An inverted trough forms the side member of each crawler track; this is its left half, joined to the right along the top, since our press brake can't fold the full U. Measured forward from the sprocket axis and up from the floor, it starts at an end plate at 282 mm and holds five roller shafts, 248 mm long, from 355 to 1,735 mm in equal steps, 152 mm up, each by an M16 bolt per end; four M16 guard bolts sit 100 and 148 mm either side of the middle shaft. An idler 110 mm wide and 396 mm across, its axle at 2,056 and 283 mm up, slides 80 mm back and 50 forward and rises through the top. Its grease fitting, at axle height between 1,794 and 1,879 mm, is serviced from outside. Beams at 500 and 1,640 mm each bring 19.6 kN, at worst with only the middle roller grounded.

With only the middle roller grounded, the trough bends under 19.6 kN at 595 mm. A section 264 mm high in 7.94 mm S355 keeps 225 cm³ through the bolt holes, so the stress is 52 N/mm². The sheet is laser-cut with all its openings and takes a single bend of 12 mm inside radius, which the brake can reach.

The wall stands 124 mm from the middle, level with the shaft ends. Nine 17.5 mm holes lie in one row, for the shafts and the guard. In the top, this half has 65 mm of a 130 mm wide opening that starts at 1,780 mm. It leaves the idler 10 mm at each side and 22 mm behind when fully back.

A 180 × 42 mm slot in the wall, from 1,775 to 1,955 mm, shows the grease fitting over all its travel. At the slack end the fitting's axis lies 19 mm from the slot's end. A socket for the fitting's 17 mm hexagon is about 24 mm across, so it clears the wall there by 7 mm; with the slot 10 mm further forward it would foul the wall by 3 mm. The slot's outer edge and the wall's foot are broken by 0.5 mm, because hands reach there. The slot's inner edge is broken by 0.5 mm as well, since fingers meet it too.

The model, in OpenSCAD:

```openscad
// Left channel half.

$fn = 96;

SHEET = 7.94;
EDGE_BREAK = 0.5;  // on cut edges that a hand meets, where the piece isn't tumbled
CLEAR_16 = 17.5;  // hole for an M16 screw
PITCH = 135;
RAIL = 40;  // from the pin's axis to the rail
FOOT = 32;  // and to the shoe
SHOE_T = 7;
GROUSER_H = 15;
PIN_Z = FOOT + SHOE_T + GROUSER_H;
TEETH = 21;  // every second gap takes a bushing
LINK_TURN = 2 * 360 / TEETH;
PITCH_R = PITCH / 2 / sin(LINK_TURN / 2);
AXLE_Z = PIN_Z + PITCH_R;
IDLER_D = 357;
ROLLER_D = 116;
ROLLER_Z = PIN_Z + RAIL + ROLLER_D / 2 + 0.15;
ROLLER_STEP = 345;
ROLLER_YS = [for (k = [0:4]) 355 + k * ROLLER_STEP];
FRAME_IN = 248;
FRAME_LOW = 122;
FRAME_TOP = 386;
FRAME_BEND = 12;
FRAME_W = FRAME_IN + 2 * SHEET;
FRAME_REAR = 282;
FRAME_FRONT = 2118;
IDLER_SLOT_Y = 1780;
IDLER_SLOT_W = 130;
IDLER_SLOT_R = 50;
ACCESS_Y = 1865;  // a socket passes at the slack end too
ACCESS_L = 180;
ACCESS_H = 42;
CHAIN_GUARD_BOLTS = [-148, -100, 100, 148];

WALL_HOLES = concat(ROLLER_YS, [for (y = CHAIN_GUARD_BOLTS) ROLLER_YS[2] + y]);

inside = FRAME_IN / 2;
outside = FRAME_W / 2;
eps = 0.01;

// Points of the bend at radius r, from angle a to angle b.
function bend(r, a, b, steps = 24) = [
    for (i = [0:steps])
        let (t = a + (b - a) * i / steps)
        [inside - FRAME_BEND + r * cos(t), FRAME_TOP - SHEET - FRAME_BEND + r * sin(t)]
];

module angle_profile() {
    polygon(concat(
        [
            [inside + EDGE_BREAK, FRAME_LOW],
            [outside - EDGE_BREAK, FRAME_LOW],
            [outside, FRAME_LOW + EDGE_BREAK]
        ],
        bend(FRAME_BEND + SHEET, 0, 90),
        [[0, FRAME_TOP], [0, FRAME_TOP - SHEET]],
        bend(FRAME_BEND, 90, 0),
        [[inside, FRAME_LOW + EDGE_BREAK]]
    ));
}

module idler_slot() {
    translate([0, IDLER_SLOT_Y])
        offset(r = IDLER_SLOT_R)
            translate([IDLER_SLOT_R - IDLER_SLOT_W / 2, IDLER_SLOT_R])
                square([IDLER_SLOT_W - 2 * IDLER_SLOT_R, IDLER_D + 100 - 2 * IDLER_SLOT_R]);
}

// A slot as long as the access hole, its end radius going from r1 to r2.
module access_slot(h, r1, r2) {
    hull()
        for (side = [-1, 1])
            translate([side * (ACCESS_L - ACCESS_H) / 2, 0, 0])
                cylinder(h = h, r1 = r1, r2 = r2);
}

// Reaches the grease valve; both rims are chamfered.
module access() {
    r = ACCESS_H / 2;
    flare = EDGE_BREAK + 2 * eps;
    translate([0, 0, -eps])
        access_slot(SHEET + 2 * eps, r, r);
    translate([0, 0, -eps])
        access_slot(flare, r + EDGE_BREAK + eps, r - eps);
    translate([0, 0, SHEET - EDGE_BREAK - eps])
        access_slot(flare, r - eps, r + EDGE_BREAK + eps);
}

// the brake can't fold so deep a U, so it is welded from two halves along its top
module right_channel_half() {
    difference() {
        translate([0, FRAME_FRONT, 0])
            rotate([90, 0, 0])
                linear_extrude(FRAME_FRONT - FRAME_REAR)
                    angle_profile();

        translate([inside, 0, 0])
            rotate([90, 0, 90]) {
                for (y = WALL_HOLES)
                    translate([y, ROLLER_Z, -eps])
                        cylinder(h = SHEET + 2 * eps, d = CLEAR_16);
                translate([ACCESS_Y, AXLE_Z, 0])
                    access();
            }

        translate([0, 0, FRAME_TOP - SHEET - eps])
            linear_extrude(SHEET + 2 * eps)
                idler_slot();
    }
}

mirror([1, 0, 0])
    right_channel_half();
```
